The last piece of a camera robot's arm offers a standard tool face, ISO 9409-1-50-4-M6, and joins it to the last wrist joint. Depths are from the tool face. The joint's spigot, Ø64.94, ends at 31 mm and has eight radial M3 threads and a protruding Ø3 dowel at 35.2 mm; a rubber band 9.7 mm wide, Ø70.6 inside when loose, hides the screws. Inside, a 48 V to 9 V converter of 15 W, 25.4 × 14.5 × 10 mm, lies between the spigot and the tool face and needs cooling. An M8 × 1 camera socket and an M8 × 1 push button, each with a flat Ø11 shoulder, screw into the side 20.2 mm deep, 60° apart. The load is 5 kg. The joint turns with up to 36 N m, and its brake, if it drops in at speed, puts up to 52 N m on it. Indoor use, with 30 needed a year.

The standard fixes the front: a Ø63 face with a Ø31.5 recess 6 mm deep, four M6 threads on a 50 mm circle and a Ø6 dowel hole. The rest is a short hollow drum, turned from 6061-T6 and then milled and drilled. Aluminium is chosen partly for heat, as the converter is glued flat to the inside of the front wall and uses the whole flange as its heat sink.

That wall's inner face lies 13.7 mm deep. The M6 threads are 9 mm deep and their drilled holes 11 mm, so they stay closed toward the electronics. The wall's middle does not: a Ø14 hole there opens into the drum until a tool's plate covers it.

Behind the face the body steps out to Ø74, with 7.5 mm of wall for the two side holes, drawn at Ø8 and tapped M8 × 1. A Ø12 flat, 0.5 mm deep, is milled round each hole and leaves 7 mm for the thread. On the bare round wall the shoulders of socket and button would touch only along a line, and stand 0.4 mm off it at their sides. The rear is bored Ø65 for the spigot. When the brake drops in, eight countersunk M3 screws share 52 / 0.0325 = 1.6 kN, 200 N each, and an open slot takes the dowel. The piece is 40.7 mm long.

The part in OpenSCAD (millimetres):

```openscad
/* Tool flange. z = 0 lies inside the last joint, where the side branch of its housing crosses its axis.
The tool face is at z = 96.7 and looks along +z, so a depth from that face is 96.7 - z. */

$fn = 96;
turned_fn = 180;
eps = 0.01;

m3_clearance = 3.4;  // ISO 273 clearance hole
m6_pitch = 1;
flange = 96.7;
dowel_fit = 0.02;
// ISO 9409-1-50-4-M6
tool_r = 31.5;
tool_step = 7;
tool_pilot = [31.5, 6];
tool_bolt_r = 25;
tool_socket_z = 76.5;
tool_thread = 9;
tool_dowel_depth = 6;
tool_roof = 83;
tool_seam = 68;  // the seam's groove stays 1.25 clear of the flats
teach_angle = -30;
tool_spot_face = [12, 0.5];  // flats in the round wall for the shoulders of socket and button: diameter, depth
lead_in = 0.5;
ring_depth = 0.4;
groove_w = 1.25;

// The sizes of the last joint. Its z runs to the output, from where the branch (x) crosses the axis.
r = 38;
span = 110.7;
branch = 54.7;
branch_r = 37;
neck = 45;
collar_r = 36;
spigot_r = 32.5;
// coupling
radials = 8;
screw_row = 49.2;
key_w = 3;
m = 3;
nose = span - neck;  // front of the output flange
skirt = span - branch;  // back of the output flange
key_floor = screw_row - key_w / 2 - 0.3;


// A place on a round wall whose z points outwards.
module facing(r, angle, z) {
    rotate([0, 0, angle]) translate([r, 0, z]) rotate([0, 90, 0]) children();
}

module ring(inner, outer, z0, z1) {
    rotate_extrude($fn = turned_fn)
        translate([inner, z0]) square([outer - inner, z1 - z0]);
}

// A hole that runs down its place's z.
module hole(d, depth, above = eps) {
    translate([0, 0, -depth]) cylinder(d = d, h = depth + above);
}

module blind_thread(d, pitch, depth) {
    hole(d, depth);
    hole(d - pitch, depth + 2 * pitch);
}

module countersink(m, clearance, depth) {
    head = 1.12 * m;
    bore = clearance / 2;
    rotate_extrude()
        polygon([[0, 0.5], [head + 0.5, 0.5], [bore, bore - head], [bore, -depth], [0, -depth]]);
}

// Countersunk heads round a collar, sunk so that the band lies flat over them.
module collar_screws() {
    for (k = [0 : radials - 1])
        facing(collar_r - 0.3, 360 * (k + 0.5) / radials, screw_row)
            countersink(m, m3_clearance, collar_r - spigot_r + 1);
}

// Open to the collar's end, for the spigot's dowel; the band hides it.
module key_slot() {
    width = key_w + dowel_fit;
    translate([spigot_r - 1, -width / 2, key_floor])
        cube([collar_r - spigot_r + 2, width, branch - key_floor + eps]);
}

module tool_collar() {
    translate([0, 0, span]) rotate([180, 0, 0]) children();
}

module tool_bolts(z) {
    for (k = [0 : 3])
        rotate([0, 0, 45 + 90 * k]) translate([tool_bolt_r, 0, z]) children();
}

module turned_tool_flange() {
    shoulder = flange - tool_step;
    pilot_r = tool_pilot[0] / 2;
    pilot_floor = flange - tool_pilot[1];
    rotate_extrude($fn = turned_fn)
        polygon([
            [spigot_r, skirt + lead_in], [spigot_r + lead_in, skirt],
            [collar_r, skirt], [collar_r, nose], [branch_r, nose],
            [branch_r, shoulder - 1.5], [branch_r - 1.5, shoulder],
            [tool_r, shoulder],
            [tool_r, flange - lead_in], [tool_r - lead_in, flange],
            [pilot_r + lead_in, flange], [pilot_r, flange - lead_in],
            [pilot_r, pilot_floor], [7, pilot_floor], [7, tool_roof],
            [spigot_r - 3, tool_roof], [spigot_r - 3, nose], [spigot_r, nose]
        ]);
}

difference() {
    turned_tool_flange();
    ring(branch_r - ring_depth, r, tool_seam, tool_seam + groove_w);
    tool_bolts(flange) blind_thread(6, m6_pitch, tool_thread);
    translate([0, tool_bolt_r, flange]) hole(6, tool_dowel_depth);
    // socket and teach button
    for (angle = [-90, teach_angle])
        facing(branch_r - tool_spot_face[1], angle, tool_socket_z) {
            hole(tool_spot_face[0], 0, 1);
            hole(8, 9, 1);
        }
    tool_collar() {
        collar_screws();
        key_slot();
    }
}
```
